The top of an outrunner motor on a drone joins magnet ring, shaft and propeller, and should draw cooling air up through the windings. With z up from the upper bearing's inner ring (11.5 mm across), the steel magnet ring is 72 mm outside and 68 inside and ends at z 4.4, the magnets in it at z 0; the shaft is 8.03 mm, with a 12 mm head whose underside is at z 12.5; the coils reach z 2.2 between radii 19.6 and 29. The propeller's hub, 32 mm across, stands on top with four M3 screws at (±7, ±10). Torque peaks at 3 N m and lift at 98 N, at 5,700 rpm, with hot windings below and rain above; 400 a year.

Everything here must run true to one axis, so the cap is turned from 6061-T6 before its fan and vents are milled. A spigot 68.08 mm across and 3.8 long is pressed into the steel ring. Aluminium grows more than steel, so hot windings tighten this fit.

The 8 mm bore grips the shaft with 0.03 mm of interference. Lift cannot pull the cap off, because the shaft's head lies over it. A small nose below, 11.2 mm across, rests on the bearing's inner ring only.

Eight vanes, 2 mm thick, run out from a 31 mm hub under a 1.5 mm roof. They start at z 3, just above the coils, and throw air out through three rows of 16 slots. The slots lie between the vanes, so none is blocked. The hub is solid for 9.5 mm where the M3 threads pass, and torque reaches it from the ring through the outer wall, roof and vanes.

CAD program (build123d, mm):

```python
"""Bell cap. Heights here are 35 more than in the brief: the bearing's inner ring lies at z 35."""

import functools
from build123d import *

LEAD_IN = 0.4
POCKET_R = 2.2
BELL_R = 36
BELL_SEAT_Z = 39.4
BELL_TOP = 47.5
BELL_ROOF = 1.5
BELL_HUB_R = 15.5
BELL_NOSE_R = 5.6
BELL_EDGE = 0.4
SPIGOT_L, SPIGOT_BORE_R, SPIGOT_PRESS, VANE_Z = 3.8, 32.5, 0.08, 38  # the cap is pressed into the steel ring, so that heat tightens the fit
VENT_ROWS, VENT_ROW_Z, VENT_ROW_PITCH, VENT_ROW_H, VENT_ROW_R = 3, 40.2, 2.2, 1.2, 35
BELL_VENTS, BELL_VENT_D, BELL_VENT_AT = 16, 13, 37.8
VANES, VANE_T, FAN_R = 8, 2, 32.4
IRON_R = 34
STATOR_Z = 17
STATOR_H = 18
SHAFT_D = 8
HUB_SCREW_AT = (7, 10)
CUT = Mode.SUBTRACT
FRONT = Plane.XZ


def turned(x, y, angle):
    return tuple(Vector(x, y).rotate(Axis.Z, angle))[:2]


def quartet(x, y, at=(0, 0)):
    return [(at[0] + i * x, at[1] + j * y) for i in (-1, 1) for j in (-1, 1)]


def circle_of(r, count, start=0):
    return [turned(r, 0, start + 360 * k / count) for k in range(count)]


def discs(d, at=((0, 0),)):
    with BuildSketch() as s:
        with Locations(*at):
            Circle(d / 2)
    return s.sketch


def outline(points, r=0):
    """A polygon. r rounds all corners; a third number in a point rounds that one."""
    if sum(p[0] * q[1] - q[0] * p[1] for p, q in zip(points, [*points[1:], points[0]])) < 0:
        points = points[::-1]
    with BuildSketch() as s:
        Polygon(*[p[:2] for p in points], align=None)
        for p in points:
            if radius := p[2] if len(p) > 2 else r:
                fillet(s.vertices().sort_by_distance((*p[:2], 0))[0], radius)
    return s.sketch


def pocketed(sketch, r):
    """The fields of a sketch as a cutter of radius r leaves them."""
    fields = []
    for face in sketch.faces():
        try:
            core = face.outer_wire().offset_2d(-r)
            fields.append(Face(core.offset_2d(r)))
        except (RuntimeError, ValueError):
            pass  # too small to take the cutter
    return Sketch(fields)


def layer(sketch, z0, z1, mode=Mode.ADD, plane=Plane.XY):
    """Extrudes a sketch between two heights over a plane."""
    extrude((plane.offset(z0) * sketch).faces(), amount=z1 - z0, dir=plane.z_dir, mode=mode)


def drill(d, z0, z1, at=((0, 0),), plane=Plane.XY):
    layer(discs(d, at), z0, z1, CUT, plane)


def spun(points, mode=Mode.ADD):
    """Revolves a half section of (radius, z) about z."""
    revolve((FRONT * outline(points)).faces(), Axis.Z, mode=mode)


def lead_in(d, z, way, at=((0, 0),), plane=Plane.XY, size=LEAD_IN):
    """Chamfers the mouth of a hole that goes up (1) or down (-1) from height z."""
    with Locations(*[plane.location * Pos(x, y, z) * Rot(90 - 90 * way, 0, 0) for x, y in at]):
        Cone(d / 2 + size, d / 2 - size, 2 * size, align=(Align.CENTER, Align.CENTER, Align.MIN), mode=CUT)


HUB_SCREWS = quartet(*HUB_SCREW_AT)
STATOR_TOP = STATOR_Z + STATOR_H
VENT_GROOVES = [VENT_ROW_Z + k * VENT_ROW_PITCH for k in range(VENT_ROWS)]


def spigot_profile():
    r, end = IRON_R + SPIGOT_PRESS / 2, BELL_SEAT_Z - SPIGOT_L
    return [(r - 1, STATOR_TOP), (r - LEAD_IN, end), (r, end + LEAD_IN), (r, BELL_SEAT_Z), (BELL_R, BELL_SEAT_Z)]


@functools.cache
def bell_blank():
    """The bell's top with only its outside turned, before it is bored, hollowed and grooved."""
    with BuildPart() as p:
        spun([(0, STATOR_TOP), *spigot_profile(), (BELL_R, BELL_TOP - BELL_EDGE), (BELL_R - BELL_EDGE, BELL_TOP), (0, BELL_TOP)])
    return p.part


@functools.cache
def bell_inside():
    with BuildSketch() as fan:
        Circle(FAN_R)
        Circle(BELL_HUB_R, mode=CUT)
        with PolarLocations(FAN_R / 2, VANES):
            Rectangle(FAN_R + 2, VANE_T, mode=CUT)
    with BuildPart() as p:
        add(bell_blank())
        end = BELL_SEAT_Z - SPIGOT_L
        spun([(BELL_NOSE_R, STATOR_TOP), (BELL_R, STATOR_TOP), (BELL_R, end), (SPIGOT_BORE_R, end), (SPIGOT_BORE_R, VANE_Z), (BELL_NOSE_R, VANE_Z)], CUT)
        layer(pocketed(fan.sketch, POCKET_R), VANE_Z, BELL_TOP - BELL_ROOF, CUT)  # the vanes pump air up through the stator
        drill(SHAFT_D, STATOR_TOP, BELL_TOP)
        lead_in(SHAFT_D, BELL_TOP, -1)
        drill(3, VANE_Z, BELL_TOP, HUB_SCREWS)
    return p.part


with BuildPart() as p:
    add(bell_inside())
    for z in VENT_GROOVES:
        spun([(VENT_ROW_R, z), (BELL_R + 1, z), (BELL_R + 1, z + VENT_ROW_H), (VENT_ROW_R, z + VENT_ROW_H)], CUT)
        drill(BELL_VENT_D, z, z + VENT_ROW_H, circle_of(BELL_VENT_AT, BELL_VENTS, 180 / BELL_VENTS))

result = p.part
```
